A small hand-fed slide carries the lathe's tool. Its feed screw needs a bearing at the slide's outer end, one that holds the screw lengthwise both ways.

Datum: the screw's axis and the slide's end face.

- End face: 130 mm wide, from 19 below the axis to 36 above, where its edge is rounded with a radius of 8, so the flat ends 28 above. Its middle is hollow up to 2.5 below the axis, and a slot 28 wide rises from there to 14 above.
- Screw: journal 19.95 mm. Its collar, 27 across, faces outward 8.2 mm inside the end face.
- Outside sits a 20 x 35 thrust bearing, and around it a 58 mm dial that needs a zero mark at the top.

The cut pushes the slide outward against that bearing with up to 7 kN. When the slide is wound back by hand, the collar pushes outward with 1.5 kN. Allow 0.2 mm of end play. Oil, coolant and fine chips; one per lathe, 120 a year.

The plate sits between collar and thrust bearing, and so holds the screw both ways. A boss 8 mm long reaches towards the collar and leaves the 0.2 of play. At 27.95 across it fits the 28 slot, which centres the plate sideways. The slot is open below, so the boss is held up against its roof while the screws are tightened. The 20 mm bore runs through both, 18 long.

The cut's 7 kN passes from the slide through the plate into the bearing, and does not load the screws. As a beam across the slot, 10 mm thick with 30 of height left beside the bore, it sees 7,000 x 28/4/500 = 98 MPa. C45 suits that.

Winding back does load the two M6 screws. They stand 18 above the axis, where the end face is solid. The plate pries where the flat of the end face ends, 28 up, so each takes 1,500 x 28/10/2 = 2.1 kN, or 104 MPa. Their heads are sunk flush.

The zero mark is cut in the top edge, just outside the dial.

The plate, 84 x 50 mm, is milled from flat bar together with its boss.

CAD program (CadQuery, mm):

```python
"""Top end plate."""

import cadquery as cq

CLEAR = {4: 4.5, 5: 5.5, 6: 6.6, 8: 9, 10: 11, 12: 13.5, 16: 17.5, 20: 22}
RUN = 0.05


def grid(us, vs):
    return [(u, v) for u in us for v in vs]


def block(x0, x1, y0, y1, z0, z1, r):
    """A block whose edges along the axis have the radius r."""
    return (
        cq.Workplane("XY", origin=((x0 + x1) / 2, (y0 + y1) / 2, z0))
        .rect(x1 - x0, y1 - y0)
        .extrude(z1 - z0)
        .edges("|Z")
        .fillet(r)
    )


def index_mark(y, z):
    """The mark that a dial is read against, on the rim next to it."""
    return (
        cq.Workplane("XY", origin=(0, y + INDEX_OUT, z))
        .circle(GRAVER / 2)
        .extrude(-LINES[1])
    )


GRAVER = 1.5
LINES = (4, 5.5, 7)
INDEX_OUT = 0.5
TOP_PLATE_HOLES = grid((-30, 30), (18,))

plate = block(-42, 42, -18, 32, 0, 10, r=8)
spigot = cq.Workplane("XY").circle((28 - RUN) / 2).extrude(-8)

result = (
    plate.union(spigot)
    .copyWorkplane(cq.Workplane("XY", origin=(0, 0, 10)))
    .hole(20)
    .copyWorkplane(cq.Workplane("XY", origin=(0, 0, 10)))
    .pushPoints(TOP_PLATE_HOLES)
    .cboreHole(CLEAR[6], 11, 6)
    .cut(index_mark(32, 10))
)
```
